Please design the outboard side of a robot's hub-motor wheel. It carries the turning rim on the outer bearing and closes the motor.

All positions are from the end of the fixed axle, outward positive. The bearing, 40 mm outside and 12 wide, lies from −12 to 0, and a spring pushes it outward with 30 N. The rim ends at −1; it has a 112 mm bore, a 128 mm outside and six M3 threads on 120 mm. The tyre leaves a recess of 134.4 mm round the joint.

Fixed parts inside are a cup of 54 mm bore, whose floor is at −13, and windings of 95 mm diameter that end at −4.5. An encoder on the axle reaches +2.5 and reads a turning magnet, 6 × 3 mm, across 1.5 mm. A trim ring, 80 mm inside and 128 mm outside, with three M3 holes on 92 mm goes outside; a disc closes it from +8.

Allow 600 N radial shock. Indoor use, 20 a year.

Bearing seat, rim spigot and magnet seat must share one axis, so I turn them in one chucking from 6061 bar.

The boss is 48 mm outside. That leaves a 4 mm wall round the bearing and 3 mm to the fixed cup. The seat is 0.015 mm under 40 mm, to grip the outer ring, and ends at a shoulder of 30 mm bore that takes the spring's push.

A spigot 2 mm deep centres the rim. The flange is 4 mm thick and 134 mm in diameter, so it fits the tyre's recess and flanks its foot. Inside the spigot the disc is 6 mm thick, still 1.5 mm clear of the windings, and gives the trim ring's three M3 threads their length. The six rim screws are countersunk so that the ring lies flat.

A 3 mm end wall holds the magnet from +4 to +7, which gives the gap and stays 1 mm below the closing disc. The magnet's 6.05 mm bore runs through without a stop, so the magnet is glued in flush with the wall's faces. The piece is anodised, with masked areas.

CAD program (CadQuery, mm):

```python
"""Outer wheel cover. z points outward from the robot's middle plane; the end of the axle, the brief's zero, is at z = 221."""

import cadquery as cq

WHEEL_MID = 200.5
RIM_BORE = 112
RIM_W = 39
RIM_PCD = 120
RIM_SCREWS = 6
RIM_OUT = WHEEL_MID + RIM_W / 2
SIDE_COVER_D, SIDE_COVER_T, SIDE_COVER_CHAMFER, SIDE_SPIGOT, BOSS_D = 134, 4, 0.4, 2, 48
WHEEL_BEARING = (17, 40, 12)  # 6203
OUTER_BEARING_S = 209
SEAL = (17, 30, 5)
AXLE_OUT = OUTER_BEARING_S + WHEEL_BEARING[2]
WHEEL_RING_PCD = 92
MAGNET_D = 6
MAGNET_T = 3
CHIP_T = 2.5
CHIP_GAP = 1.5
THREAD = {3: (0.5, 2.5, 3.4), 4: (0.7, 3.3, 4.5), 5: (0.8, 4.2, 5.5), 6: (1, 5, 6.6), 8: (1.25, 6.8, 9)}
SUNK_HEAD = {3: (6.72, 1.86, 2), 4: (8.96, 2.48, 2.5), 6: (13.44, 3.72, 4)}
BEARING_PRESS = 0.015

WHEEL_FACE = RIM_OUT + SIDE_COVER_T
WHEEL_MAGNET_S = AXLE_OUT + CHIP_T + CHIP_GAP

# corners (diameter, z)
OUTER_COVER_OUTSIDE = [
    (BOSS_D, OUTER_BEARING_S), (BOSS_D, RIM_OUT - SIDE_SPIGOT),
    (RIM_BORE - 0.05, RIM_OUT - SIDE_SPIGOT), (RIM_BORE - 0.05, RIM_OUT), (SIDE_COVER_D, RIM_OUT),
    (SIDE_COVER_D, WHEEL_FACE - SIDE_COVER_CHAMFER), (SIDE_COVER_D - 2 * SIDE_COVER_CHAMFER, WHEEL_FACE),
    (BOSS_D - 4, WHEEL_FACE), (BOSS_D - 4, WHEEL_MAGNET_S + MAGNET_T),
]
OUTER_COVER_INSIDE = [
    (WHEEL_BEARING[1] + 1, OUTER_BEARING_S), (WHEEL_BEARING[1] - BEARING_PRESS, OUTER_BEARING_S + 0.5),
    (WHEEL_BEARING[1] - BEARING_PRESS, AXLE_OUT), (SEAL[1], AXLE_OUT), (SEAL[1], WHEEL_MAGNET_S),
    (MAGNET_D + 0.05, WHEEL_MAGNET_S), (MAGNET_D + 0.05, WHEEL_MAGNET_S + MAGNET_T),
]

result = (
    cq.Workplane("XZ")
    .polyline([(d / 2, z) for d, z in OUTER_COVER_OUTSIDE + OUTER_COVER_INSIDE[::-1]])
    .close()
    .revolve(360, (0, 0, 0), (0, 1, 0))
    # countersunk screws into the rim
    .copyWorkplane(cq.Workplane("XY", origin=(0, 0, WHEEL_FACE)))
    .polarArray(RIM_PCD / 2, 0, 360, RIM_SCREWS)
    .cskHole(THREAD[3][2], SUNK_HEAD[3][0], 90)
    # M3 threads for the wheel ring, right through
    .copyWorkplane(cq.Workplane("XY", origin=(0, 0, WHEEL_FACE)))
    .polarArray(WHEEL_RING_PCD / 2, 30, 360, 3)
    .hole(3)
)
```
